Body of a robot joint, Ø115 like its neighbours. Datum: joint axis z crosses port axis x; angles from x.

- Open end, z −61.6; a wear ring slides on it, with a Ø109.8 pilot reaching 2 mm in. Gear Ø110 seats at z −26.5, twelve M4 on Ø102 from 15°, reaching 8 mm in. Bearing plate Ø90, z −26.5 to −24.5. Stator Ø85, z −17.5 to 5.5. Bearing Ø42, z 10 to 17.
- Lid end: rim through z 37, rising 24° toward the port. M3 studs: radius 50, z 15, 45° and every 90°. Heat plate: M3, radius 48.5, z 30.4, 255° and 285°. Brake pin and spring: Ø5, radius 46, 105°, z 17 to 0. Brake star, Ø86.6, spins at z 19.5 to 21.5. Motor plug passes through a 14 mm hole at −27°.
- Port: seam at x 68.9, mating 16 V teeth, 1.4 high, 30° flanks, widest lidward, under a 30° wedge clamp round a Ø92 rim. The mate's index pin, Ø2, reaches 3.5 mm in past the seam at radius 41.25, 56.25° from lidward toward −y.

Wires run from lid to port. Peak 150 N m, IP54, 9,000 yearly.

At 9,000 a year, with this many bosses and pockets, the body is die-cast in A380 and machined only where something seats. Gear, bearing plate, stator and bearing all lie on one axis, so their seats step down in size from the open end and are bored in one setting.

The outer wall is 2.4 mm at the top of the rim and thickens downward with 1° of draft. A motor barrel stands inside it. Ribs between the two carry the screws, studs and brake pin, so that threads have metal only where they need it. Two taller ribs take the heat plate and lead its heat to the skin.

Eight radial ribs, 1.8 mm thick, stiffen the port, and a 22 mm wide window lets the wires through. The outside crotch between barrel and port is blended, widest on the diagonal. The tooth pockets are milled, because they set the next link's angle. A notch through web and barrel lets the motor's plug pass ahead of the stator.

The part in CadQuery (millimetres):

```python
"""Large housing."""

from math import cos, radians, sin, tan
import cadquery as cq

SHOULDER_OFFSET = 137.8  # axis 1 to the upper tube
PITCH = {2: 0.4, 3: 0.5, 4: 0.7, 5: 0.8, 6: 1}
DRAFT = 1  # of the die castings' cores
RIM_SLOPE = 24
WALL, WEB, FLOOR = 2.4, 3.8, 3.5  # of the housings
PORT_RIBS, PORT_RIB_T, POST_RIB_T, PIN_RIB_T = 10, 1.8, 5.4, 8.6
SPOT_DEPTH, POST_SPOT = 0.5, 7  # spot faces under standoffs and brake pin
GUARD_H, GUARD_FROM, GUARD_SPAN = 8, -15, 50  # wall between the wires and the brake star
PLATE_T = 2  # bearing plate
WASHER_T = 1.5
PIN_D = 5
PIN_L = 12
PIN_STROKE = 2.5
SPRING_D = 4.6
SPRING_L = 5
SINK_T = 3
SINK_SCREW_R = 48.5
SINK_SCREW_L = 8
PAD_ROOM = 1.6
POST_L = 20
STUD_L = 5


class Joint:
    """The sizes of the large joint module, and the heights that follow from them."""

    r, mouth, rim, blend = 57.5, -61.6, 37, (5, 15)
    post_r, post_angles = 50, (45, 135, 225, 315)
    gear_face, gear_l, gear_r, brim, ring_w = -60.5, 34, 55, 3, 19
    m, screws, first_screw, fix_r, fix_l = 4, 12, 15, 51, 30
    stator_r, stack, winding, winding_gap, hub_drop, stack_rim = 42.5, 23, 5.5, 1.5, 1.5, 2.2
    lead_hole, lead_angle = 14, -27
    bearing_r, bearing_w = 21, 7
    brake_z, star_r, pin_r, pin_angle, pin_spot = 18, 43.3, 46, 105, 15
    board_z, sink_ribs, window_r, window_top = 35, (255, 285), 11, 36

    seat = gear_face + gear_l
    stack_z = seat + PLATE_T + 1.5 + winding
    stack_top = stack_z + stack
    web_z = stack_top + winding + winding_gap
    hub_z = web_z - hub_drop
    rear_bearing = hub_z - 1
    star_z = brake_z + WASHER_T
    pin_z = star_z - PIN_STROKE
    spring_z = pin_z - PIN_L - SPRING_L
    post_z = board_z - POST_L
    sink_z = board_z - PAD_ROOM - SINK_T
    barrel_r = stator_r + 3.5
    plate_r = stator_r + 2.5


LARGE = Joint()
SEAM = SHOULDER_OFFSET / 2  # a large housing's middle to the seams at its output and port
BAND_W = 12
FLANGE_IN = 11.5
NECK_IN = 14.5
BORE_IN = 17.5
WEDGE, FLANGE_TIP = 30, 2.6
TEETH, TOOTH_H, TOOTH_TOP, INDEX_TOP, LAND_GAP = 16, 1.4, 1.6, 3.6, 0.2
INDEX_ANGLE = 2.5 * 360 / TEETH
NOTCH_W = 3
NOTCH_IN = 16.5
NOTCH_DEPTH = 3.9
PORT = cq.Plane(origin=(0, 0, 0), xDir=(0, 0, 1), normal=(1, 0, 0))  # a housing's port, looking out


def on_port(part, out=0):
    """A part drawn about z, moved to the port's axis."""
    return cq.Workplane(obj=part.val().moved(cq.Location(PORT) * cq.Location((0, 0, out))))


def section(rows):
    """A half section about z through rows (r, z); a third size chamfers that corner, or rounds it if negative."""
    sketch = cq.Sketch().polygon([row[:2] for row in [*rows, rows[0]]])
    for r, z, size in (row for row in rows if len(row) == 3):
        corner = sketch.reset().vertices(cq.selectors.NearestToPointSelector((r, z, 0)))
        sketch = corner.chamfer(size) if size > 0 else corner.fillet(-size)
    return sketch.reset()


def turned(rows, span=360):
    return cq.Workplane("XZ").placeSketch(section(rows)).revolve(span, (0, 0, 0), (0, 1, 0))


def polar(r, angle, z=0):
    return r * cos(radians(angle)), r * sin(radians(angle)), z


def slope(length, angle=DRAFT):
    return length * tan(radians(angle))


def rib(inner, length, thickness, top, depth, angle):
    """A radial rib from its top down, which the draft thickens toward its foot."""
    grow = 2 * slope(depth)
    return (
        cq.Workplane(origin=(inner + length / 2, 0, top))
        .rect(length, thickness)
        .workplane(offset=-depth)
        .rect(length + grow, thickness + grow)
        .loft()
        .rotate((0, 0, 0), (0, 0, 1), angle)
    )


def screw_angles(j):
    """Of the gear's screws, both to the housing and to the output flange."""
    return [j.first_screw + k * 360 / j.screws for k in range(j.screws)]


def wedge_rows(r, z, way):
    """One flange of a clamped seam at z, from its tip to the neck's end; way is the side that it lies on."""
    return [(r - FLANGE_IN, z + way * FLANGE_TIP), (r - NECK_IN, z + way * (FLANGE_TIP + slope(NECK_IN - FLANGE_IN, WEDGE))), (r - NECK_IN, z + way * BAND_W / 2)]


def tooth_half(top, z):
    """Half the width of a tooth at z; the seam is z = 0 and the tooth points down."""
    return top / 2 + (z + TOOTH_H) / tan(radians(WEDGE))


def pockets(r):
    """Those of the V teeth below a seam, the one on +x wider, and the index pin's notch, which is open to the bore."""
    room = (
        cq.Workplane(origin=(r - NOTCH_IN - 1, 0, 0))
        .slot2D(2 + NOTCH_W, NOTCH_W)
        .extrude(-NOTCH_DEPTH)
        .rotate((0, 0, 0), (0, 0, 1), INDEX_ANGLE)
    )
    depth = TOOTH_H + LAND_GAP
    for k in range(TEETH):
        low, high = (tooth_half(TOOTH_TOP if k else INDEX_TOP, z) for z in (-depth, LAND_GAP))
        tooth = (
            cq.Workplane("YZ", origin=(r - BORE_IN - 1, 0, 0))
            .polyline([(-low, -depth), (low, -depth), (high, LAND_GAP), (-high, LAND_GAP)])
            .close()
            .extrude(BORE_IN - FLANGE_IN + 2)
        )
        room = room.union(tooth.rotate((0, 0, 0), (0, 0, 1), k * 360 / TEETH))
    return room


def neck_rows(r, z):
    """The pocketed flange of a clamped seam at z, which stands on a shoulder below it."""
    return [(r - BORE_IN, z - BAND_W / 2), *wedge_rows(r, z, -1)[::-1], (r - FLANGE_IN, z - LAND_GAP / 2), (r - BORE_IN, z - LAND_GAP / 2)]


def crotch_blend(j):
    """The soft blend between barrel and port: widest on the diagonal, and fading out toward both sides."""
    least, most = j.blend
    cuts = []
    for angle in range(-80, 81, 10):
        radius = least * cos(radians(angle)) + (most - least * cos(radians(45))) * sin(radians(2 * angle)) ** 2
        w, y, _ = polar(j.r - 0.06, angle)
        inset = radius * (1 - cos(radians(45)))
        a, b, heart = cq.Vector(w, y, -w - radius), cq.Vector(w + radius, y, -w), cq.Vector(w / 2, y, -w / 2)
        arc = cq.Edge.makeThreePointArc(a, cq.Vector(w + inset, y, -w - inset), b)
        cuts.append(cq.Wire.assembleEdges([arc, cq.Edge.makeLine(b, heart), cq.Edge.makeLine(heart, a)]))
    return cq.Solid.makeLoft(cuts)


def tee(j, shoulder, mouth):
    """A housing's skin: the barrel from its mouth to the sloping rim, and the port out to its shoulder."""
    blend = crotch_blend(j)
    barrel = cq.Workplane(origin=(0, 0, mouth)).circle(j.r).extrude(3 * j.r).rotate((0, 0, 0), (0, 0, 1), 180)
    port = on_port(cq.Workplane().circle(j.r - 0.02).extrude(shoulder))
    back = -2 * j.r
    bounds = (
        cq.Workplane("XZ")
        .polyline([(back, mouth), (shoulder, mouth), (shoulder, j.rim + slope(shoulder, RIM_SLOPE)), (back, j.rim + slope(back, RIM_SLOPE))])
        .close()
        .extrude(2 * j.r, both=True)
    )
    return barrel.union(port).union(blend).union(blend.mirror("XY")).intersect(bounds)


def lid_room(j):
    """The hollow under the lid: round the motor's barrel, between the ribs for gear screws, standoffs, brake pin and heat plate."""
    floor, top, web_top = j.seat + FLOOR, j.rim + slope(j.r, RIM_SLOPE) + 1, j.web_z + WEB
    hub_top, hub_r = j.rear_bearing + j.bearing_w + 1.8, j.bearing_r + 3.5
    ribs = [(a, 2, j.seat + 3 * j.m + 2, j.m + 2.6) for a in screw_angles(j) if a not in j.sink_ribs] + [(a, 2.5, j.sink_z, POST_RIB_T + 0.6) for a in j.sink_ribs]
    ribs += [(a, 2, j.post_z + SPOT_DEPTH, POST_RIB_T) for a in j.post_angles] + [(j.pin_angle, -1.5, j.pin_z + SPOT_DEPTH, PIN_RIB_T)]
    room = turned([(0, hub_top), (hub_r, hub_top), (hub_r + 0.5, web_top), (j.barrel_r, web_top), (j.barrel_r + slope(web_top - floor), floor, -1.2),
                   (j.r - WALL - slope(top - floor), floor, -1.2), (j.r - WALL, top), (0, top)])
    for angle, start, height, thickness in ribs:
        room = room.cut(rib(j.stator_r + start, j.r - j.stator_r + 2, thickness, height, height - floor + 1, angle))
    foot, crest = web_top - 1, web_top + GUARD_H
    guard = turned([(j.star_r + 0.7, foot), (j.barrel_r - 0.1, foot), (j.barrel_r - 0.3, crest), (j.star_r + 0.9, crest)], GUARD_SPAN)
    return room.cut(guard.rotate((0, 0, 0), (0, 0, 1), GUARD_FROM))


def port_room(j, shoulder):
    """The hollow of the port: pockets between radial ribs down to the barrel's wall, and the wires' window through it."""
    bore = j.r - BORE_IN - 0.4
    rib_top = shoulder - 2.5
    room = on_port(turned([(0, 1), (bore - slope(shoulder - 1), 1), (bore + slope(BAND_W), shoulder + BAND_W), (0, shoulder + BAND_W)]))
    # a ring of pockets lightens the shoulder round the neck
    inner, outer, deep = j.r - FLANGE_IN + 0.5, j.r - WALL, 50
    room = room.union(on_port(turned([(inner + slope(deep), shoulder - deep), (outer - slope(deep), shoulder - deep),
                                      (outer + slope(BAND_W), shoulder + BAND_W), (inner - slope(BAND_W), shoulder + BAND_W)])))
    barrel = [(0, -2 * j.r), (j.r - 0.2, -2 * j.r), (j.r - 0.2, j.seat), (j.r - 1, j.seat + 5), (j.r - 1, j.r + 5), (0, j.r + 5)]
    room = room.cut(turned(barrel).rotate((0, 0, 0), (0, 0, 1), 180))
    for k in range(PORT_RIBS - 2):
        angle = 67.5 + k * 225 / (PORT_RIBS - 3)
        room = room.cut(on_port(rib(j.window_r + 5, j.r, PORT_RIB_T, rib_top, rib_top, angle)))
    length, width, shrink = j.window_top + j.window_r, 2 * j.window_r, 2 * slope(8, 2 * DRAFT)
    window = (
        cq.Workplane(origin=((j.window_top - j.window_r) / 2, 0, j.r + 2))
        .slot2D(length, width)
        .workplane(offset=-8)
        .slot2D(length - shrink, width - shrink)
        .loft()
    )
    return room.union(on_port(window))


def housing_bore_rows(j):
    """Seats of wear ring, gear, bearing plate, stator and rear bearing, all bored from the mouth."""
    gear, lip, ring_z = j.gear_r + 0.02, j.rear_bearing + j.bearing_w, j.seat - j.brim - j.ring_w
    return [(0, j.mouth), (j.gear_r + 0.5, j.mouth), (j.gear_r + 0.2, j.mouth + 0.3), (j.gear_r + 0.2, ring_z), (gear, ring_z + 1), (gear, j.seat),
            (j.plate_r, j.seat, 0.3), (j.plate_r, j.seat + PLATE_T),
            (j.stator_r + 0.03, j.seat + PLATE_T, 0.5), (j.stator_r + 0.03, j.stack_top), (j.stator_r - j.stack_rim / 2, j.stack_top), (j.stator_r - j.stack_rim / 2, j.hub_z),
            (j.bearing_r + 0.011, j.hub_z, 0.5), (j.bearing_r + 0.011, lip), (j.bearing_r - 1.5, lip), (j.bearing_r - 1.5, lip + 3), (0, lip + 3)]


def winding_room(j):
    """Where the bearing's hub hangs below the web, the ring round it stays as cast."""
    inner, outer = j.bearing_r + 4, j.stator_r - j.stack_rim / 2 - 0.5
    return turned([(inner, j.hub_z), (outer, j.hub_z), (outer - slope(j.hub_drop, 2), j.web_z), (inner + slope(j.hub_drop, 20), j.web_z)])


def housing_holes(j):
    """Holes along z as (x, y, z of the mouth, diameter, depth): threads for the gear, the standoffs and the heat plate, and the brake pin's guide."""
    return {"gear": [(*polar(j.fix_r, a, j.seat), j.m, j.fix_l - j.brim - j.ring_w + 4 * PITCH[j.m]) for a in screw_angles(j)],
            "post": [(*polar(j.post_r, a, j.post_z), 3, STUD_L + 2.5) for a in j.post_angles],
            "sink": [(*polar(SINK_SCREW_R, a, j.sink_z), 3, SINK_SCREW_L - SINK_T + 2.5) for a in j.sink_ribs],
            "pin": [(*polar(j.pin_r, j.pin_angle, j.pin_z), PIN_D, PIN_L + SPRING_L)]}


def lead_way(j):
    """The floor of a notch through web and barrel: the motor's leads and their plug go straight through it, ahead of the stator."""
    return polar(j.stator_r - 0.5, j.lead_angle, j.stack_top + 0.8)


def joint_housing(j, shoulder, neck):
    housing = (
        tee(j, shoulder, j.mouth)
        .cut(lid_room(j))
        .cut(port_room(j, shoulder))
        .union(on_port(turned(neck)))
        .cut(turned(housing_bore_rows(j)))
        .cut(winding_room(j))
    )
    for kind, holes in housing_holes(j).items():
        for *mouth, d, depth in holes:
            place = tuple(mouth)
            housing = housing.cut(cq.Workplane(origin=place).circle(d / 2).extrude(depth if kind == "gear" else -depth))
            if kind in ("post", "pin"):
                spot = POST_SPOT if kind == "post" else j.pin_spot
                housing = housing.cut(cq.Workplane(origin=place).circle(spot / 2).extrude(WEB))
    # the spring stands on the rim of the drill's point
    point = turned([(0, -0.3 * SPRING_D), (SPRING_D / 2, 0), (0, 0)])
    housing = housing.cut(point.translate(polar(j.pin_r, j.pin_angle, j.spring_z)))
    return housing.cut(cq.Workplane(origin=lead_way(j)).circle(j.lead_hole / 2).extrude(j.star_z - j.stack_top))


shoulder = SEAM - BAND_W / 2
housing = joint_housing(LARGE, shoulder, neck_rows(LARGE.r, SEAM)).cut(on_port(pockets(LARGE.r), SEAM))

result = housing
```
